- The upright that hangs a slab-lifting head from its swivel and leads the air tubes down inside.
- Datum: lower end, height 0.
- Foot: welded flange with a socket 42.8 mm wide and 4 mm deep.
- Top: welded spindle with a 35.6 mm plug, 12 mm long. A brake's underside is level with the column's top and needs at least 20 mm of air below it.
- Ring-shaped vacuum tank round the column from 223 to 411 mm, with 42.8 mm holes.
- A 17 mm tube bundle runs down the axis and leaves sideways, 53 degrees below horizontal, crossing the wall near 110 mm.
- A 6 mm tube enters level at 201 mm, on the same side.
- Both openings get a rubber lining, 2 mm or more thick.
- Load: 244 N m bending, and 73 N m of twist when a hand on the lifting head turns it against the brake. Outdoors. 60 a year.

Stock 42.4 x 3.2 mm pipe fits the flange socket outside and, with its 36 mm bore, the spindle's plug inside. It needs sawing to 440 mm, which leaves 29 mm between tank and brake, and its bore cleaned out to 36 mm over the top 13 mm: the plug has only 0.4 mm of play, which the seam inside a welded pipe can take up. S235 welds readily to the other steel pieces.

The bundle leaves at a slope, so its opening is a slot: 21 mm wide for the 17 mm bundle and its lining, and 48 mm long, centred at 112 mm. Its round ends avoid sharp corners. The 6 mm tube gets a 12 mm hole at 201 mm, leaving 59 mm of whole pipe between the two openings.

The slot is the weakest place. The section left there has a modulus of about 2,030 mm3, so 244,000 / 2,030 = 120 MPa, about half the yield stress. The twist warps this open section, which the whole pipe above and below holds back. With half the slot's length, 24 mm, a warping constant of 15.7 million mm6 and a sectorial coordinate of 621 mm2 at the slot's edges, that adds 73,000 x 24 x 621 / 15,700,000 = about 70 MPa. Both at once give 190 MPa, about four fifths of the 235 MPa yield stress: it holds, but the slot must not grow. The slot is milled and the hole drilled before welding and powder coating.

The model, in CadQuery:

```python
"""Column."""

import cadquery as cq

DECK_TOP = 184
COLUMN_D, COLUMN_WALL = 42.4, 3.2
COLUMN_L = 440
COLUMN_SLOT_Z = 112
COLUMN_SLOT_L = 48
COLUMN_SLOT_W = 21
FLANGE_T = 12
SOCKET_DEPTH = 4
COLUMN_Z = DECK_TOP + FLANGE_T - SOCKET_DEPTH
TANK_Z = 415
TANK_SOCKET_L = 10
RESERVE_HOLE = 12
SMALL = {"rise": 12}

RESERVE_Z = TANK_Z - TANK_SOCKET_L - SMALL["rise"] - COLUMN_Z

column_slot = (
    cq.Workplane("YZ")
    .center(0, COLUMN_SLOT_Z)
    .slot2D(COLUMN_SLOT_L, COLUMN_SLOT_W, 90)
    .extrude(COLUMN_D)
)

reserve_hole = (
    cq.Workplane("YZ")
    .center(0, RESERVE_Z)
    .circle(RESERVE_HOLE / 2)
    .extrude(COLUMN_D)
)

column = (
    cq.Workplane("XY")
    .circle(COLUMN_D / 2)
    .circle(COLUMN_D / 2 - COLUMN_WALL)
    .extrude(COLUMN_L)
    .cut(column_slot)
    .cut(reserve_hole)
)

result = column
```
